- Outer skin of a laser cutter's lid, which a user lifts by its front edge.
- Datum: the hinge axis, 12.5 mm below the lid's top; x from the middle.
- Fixed decks leave an opening 1,184 mm wide. The lid's front lines up with theirs, 957 mm ahead of the axis.
- Below the front edge is a door, its top 75 mm under the lid's top. Fingers need 25 mm between them.
- Inside: a welded steel frame, 15 mm high, that carries the load. Its rear face is 7.5 mm ahead of the axis.
- Window: glass 980 x 756 mm, centred 431 mm ahead of the axis, lapped 20 mm all round.
- Hinge knuckles: x = 471 to 561 on both sides, reaching the frame from behind.
- Handle on the front: M5 screws 128 mm apart, 20 mm below the top, through a steel plate 400 x 30 x 3 mm welded behind the skin.
- Every kilogram loads the user and the lid's struts.
- 500 a year.

The frame carries the glass and takes the hinges and struts. The skin has to cover and close, and to pass the handle's pull on to the frame; the plate behind the handle spreads that pull. I make it of 1 mm DC01, about 4.3 kg; at 1.5 mm it would weigh over 2 kg more, all of it lifted by the user and the struts.

It is 1,180 mm wide, 2 mm clear of each deck, and 950.5 mm deep. Sides and rear are bent down 16 mm, just covering the 15 mm frame. The front goes down 45 mm to give the handle a face and still leaves 30 mm above the door. Its lower edge ends in an open hem, because a bare 1 mm edge would cut the fingers that reach under it.

The window opening is 940 x 716 mm with 30 mm corners, giving the 20 mm lap. Two notches 100 mm wide in the rear rim let the hinge knuckles reach the frame.

The skin is laser cut, hemmed, bent and welded to the frame, then coated.

The part in CadQuery (millimetres):

```python
"""Lid skin. z = 0 is the lid's top, and the front faces -y; the hinge axis lies at y = 420, z = -12.5."""

import math
import cadquery as cq

DOWN = (0, 0, -1)
RIGHT = (1, 0, 0)
LEFT = (-1, 0, 0)
BACK = (0, 1, 0)
FORE = (0, -1, 0)
SIDES = (-1, 1)
SHEET = 1.5
CLEAR = {3: 3.4, 4: 4.5, 5: 5.5, 6: 6.6}  # ISO 273 clearance holes
FRONT = -533
RIM_Z = 1020
KNUCKLE, KNUCKLE_RISE = 30, 7.5
DECK_PLAY = 2.5
DECK_Y = (FRONT - DECK_PLAY - SHEET, 452)
HANDLE = 128
LID_AXIS = (0, 420, RIM_Z + KNUCKLE_RISE)
LID_HINGES = 531
LID_HALF, LID_Y, LID_SKIN, LID_TUBE, LID_NOSE = 590, (DECK_Y[0], LID_AXIS[1] - KNUCKLE_RISE + 1), 1, (40, 15, 1.2), 45  # the nose ends a finger's gap of 30 above the front door
PANE = (980, 756, 4)
PANE_Y = -11
PANE_LAP = 20
HANDLE_DROP = 20


def span(size, middle=0):
    return middle - size / 2, middle + size / 2


def flange(a, b, out, toward, t, high, angle=90, wider=0):
    """A bend and its leg on the edge a-b of the sheet's inner face; high is the leg's outside size."""
    a, b, out, toward = map(cq.Vector, (a, b, out, toward))
    middle, length = (a + b) * 0.5, (b - a).Length
    sin, cos = math.sin(math.radians(angle)), math.cos(math.radians(angle))

    def on_arc(r, turn):
        return r * math.sin(math.radians(turn)), -r * math.cos(math.radians(turn))

    bend = (
        cq.Workplane(cq.Plane(middle + toward * t, out, out.cross(toward)))
        .moveTo(*on_arc(t, 0))
        .threePointArc(on_arc(t, angle / 2), on_arc(t, angle))
        .lineTo(*on_arc(2 * t, angle))
        .threePointArc(on_arc(2 * t, angle / 2), on_arc(2 * t, 0))
        .close()
        .extrude(length / 2, both=True)
    )
    face = cq.Plane(middle + out * (t * sin) + toward * (t * (1 - cos)), out * cos + toward * sin, out * sin - toward * cos)
    leg = cq.Workplane(face).box(high - 2 * t, length + 2 * wider, t, centered=(False, True, False))
    return bend.union(leg)


edge, nose = LID_SKIN + LID_TUBE[1], LID_NOSE - 2 * LID_SKIN

# the top sheet, with rims which hang from its four edges
x0, x1 = span(2 * LID_HALF - 4 * LID_SKIN)
y0, y1 = LID_Y[0] + 2 * LID_SKIN, LID_Y[1] - 2 * LID_SKIN
skin = cq.Workplane("XY", origin=(x0, y0, -LID_SKIN)).box(x1 - x0, y1 - y0, LID_SKIN, centered=False)
for high, a, b, out in (
    (edge, (x0, y0), (x0, y1), LEFT),
    (edge, (x1, y0), (x1, y1), RIGHT),
    (nose, (x0, y0), (x1, y0), FORE),
    (edge, (x0, y1), (x1, y1), BACK),
):
    skin = skin.union(flange((*a, -LID_SKIN), (*b, -LID_SKIN), out, DOWN, LID_SKIN, high, wider=LID_SKIN - 0.2))

hem = [(x, LID_Y[0] + LID_SKIN, -nose) for x in span(2 * LID_HALF - 4)]
skin = skin.union(flange(*hem, DOWN, BACK, LID_SKIN, 8, 180))  # an open hem makes the nose blunt

for s in SIDES:  # the hinges' eyes reach the frame through these notches
    skin = skin.cut(
        cq.Workplane("XY", origin=(s * (LID_HINGES - KNUCKLE / 2), LID_Y[1] - LID_SKIN, -edge))
        .box(3 * KNUCKLE + 10, LID_SKIN, edge - 7, centered=(True, False, False))
    )

window = (
    cq.Workplane("XY", origin=(0, PANE_Y, 0))
    .rect(PANE[0] - 2 * PANE_LAP, PANE[1] - 2 * PANE_LAP)
    .extrude(-LID_SKIN)
    .edges("|Z")
    .fillet(30)
)
handle_holes = (
    cq.Workplane("XZ", origin=(0, LID_Y[0], -HANDLE_DROP))
    .pushPoints([(x, 0) for x in span(HANDLE)])
    .circle(CLEAR[5] / 2)
    .extrude(-LID_SKIN)
)

result = skin.cut(window).cut(handle_holes)
```
